A robot gripper holds plastic panels with swing clamps. Each clamp's rod goes out through a slot in the panel, turns 90° and pulls back. We need the finger on the rod's end that catches the panel. The rod is 16 mm thick, with an M6 thread 14 mm deep in its flat end. The panel must be pressed against a 16 mm rest whose centre is 35 mm from the rod's axis. The slot has round ends and is 26 mm wide, with end centres 35 mm apart, the first one on the rod's axis. The spring pulls with 110 N, and the turning torque is 1.1 N m at most. Fully out, the rod's end stands 18 mm beyond the rests' faces, and nothing may stand more than 35 mm beyond them. At 14 per cell, that is 840 a year.

The slot gives the outline: a flat bar with round ends, 20 mm wide, with 35 mm between the end centres. It passes the slot with 3 mm to spare all round, and its tip lies squarely over the rest.

There are 17 mm of height to use. The arm takes 8 and the head of its M6 screw 6. At the screw hole 110 N × 35 mm meets a section of 13.4 by 8 mm, so the stress is 27 MPa. That leaves plenty for a knock when an arm misses its slot.

One M6 × 20 screw in a 6.6 mm hole holds it, with 12 mm in the rod. Friction under the arm, about 5 N m at 9 kN of preload, keeps it from turning against 1.1. The arms are laser-cut from mild steel. Tumbling rounds the edges so that they don't score the plastic, and blackening protects them.

CAD program (CadQuery, mm):

```python
"""Clamp arm."""

import cadquery as cq

CLEAR = {3: 3.4, 4: 4.5, 5: 5.5, 6: 6.6, 8: 9, 10: 11, 12: 13.5, 16: 17.5, 20: 24}
REST_REACH = 35
CLAMP_ARM_W = 20
CLAMP_ARM_T = 8

thickness = CLAMP_ARM_T
d = CLEAR[6]

plate = (
    cq.Workplane("XY")
    .center(REST_REACH / 2, 0)
    .slot2D(REST_REACH + CLAMP_ARM_W, CLAMP_ARM_W)
    .extrude(thickness)
    .faces(">Z")
    .workplane(origin=(0, 0, 0))
    .hole(d)
)

result = plate
```
